Two rails, one a side, carry the wing of an unmanned aircraft on its fuselage. Dimensions in mm, x forward from the main axles, z up.

Requirements:
- Top face at z 750; the rail's middle lies 120 from the centreline.
- Wing bolts: M8, vertical, at x 110 and -140. Round each bolt a pad with a spigot, 15.9 diameter and 6.5 long, stands on the rail.
- Under each bolt stands a 20 diameter post, which the bolt screws into.
- The wing pushes down with 3.6 kN at the front bolt and aft with 1.7 kN, both at 2.5 g.
- The rail must pass through and be bonded to plywood frames at x -262 to -256, -164 to -152, 122 to 134 and 460 to 466. Their openings will be cut to suit.
- Between the two middle frames, x -152 to 122, a spruce strip is bonded to the rail's outboard side. It takes the aft push into the fuselage's shell.
- A fuel tank lies below, its top at z 718.6.
- 40 a year.

Each wing bolt stands right over a post, so the downward load goes straight through and the rail hardly bends. What it has to do is hold the spigots, pass the aft push on to the spruce strip and tie four frames together. A plain flat bar is enough: 6061-T6, 25 x 20 mm, sawn to 755 mm and drilled. It ends 13 mm behind the rear frame and 14 mm ahead of the front one.

Each bolt has a 9 mm clearance hole with a 16.5 mm seat, 7 mm deep, for the pad's spigot. The spigot takes most of the aft push off the bolt. If one spigot took all 1.7 kN, the bearing stress would be about 1,700 / (16 x 6) = 18 MPa. The 25 mm width leaves 4.25 mm of wall on each side of the seat.

The underside comes to z 730, which clears the tank by 11 mm. Flat sides give the frames and the strip a square face to bond to.

CAD program (CadQuery, mm):

```python
"""Wing rail. x is the aircraft's; the underside lies on z = 0 (z 730 in the aircraft) and the rail's middle on y = 0."""

import cadquery as cq

CLEAR = {3: 3.4, 4: 4.5, 5: 5.5, 6: 6.6, 8: 9, 12: 13.5}  # clearance holes
RAIL_X = (-275, 480)
RAIL_W = 25
RAIL_H = 20
MAIN_SPAR, REAR_SPAR = (110, 50, 80, 2.8), (-140, 30, 40, 1.8)
SPIGOT_D = 16
SPIGOT_L = 6.5


def seat(x, d, depth):
    """Cutter for a seat in the rail's top. A seat ends in the drill's point."""
    return (
        cq.Workplane("XZ", origin=(x, 0, RAIL_H))
        .polyline([(0, 0), (d / 2, 0), (d / 2, -depth), (0, -depth - 0.3 * d)])
        .close()
        .revolve(360, (0, 0), (0, 1))
    )


POST_X = (MAIN_SPAR[0], REAR_SPAR[0])

rail = (
    cq.Workplane("XY", origin=(sum(RAIL_X) / 2, 0, 0))
    .box(RAIL_X[1] - RAIL_X[0], RAIL_W, RAIL_H, centered=(True, True, False))
    .faces(">Z")
    .workplane(origin=(0, 0, RAIL_H))
    .pushPoints([(x, 0) for x in POST_X])
    .hole(CLEAR[8])
)
for x in POST_X:
    rail = rail.cut(seat(x, SPIGOT_D + 0.5, SPIGOT_L + 0.5))

result = rail
```
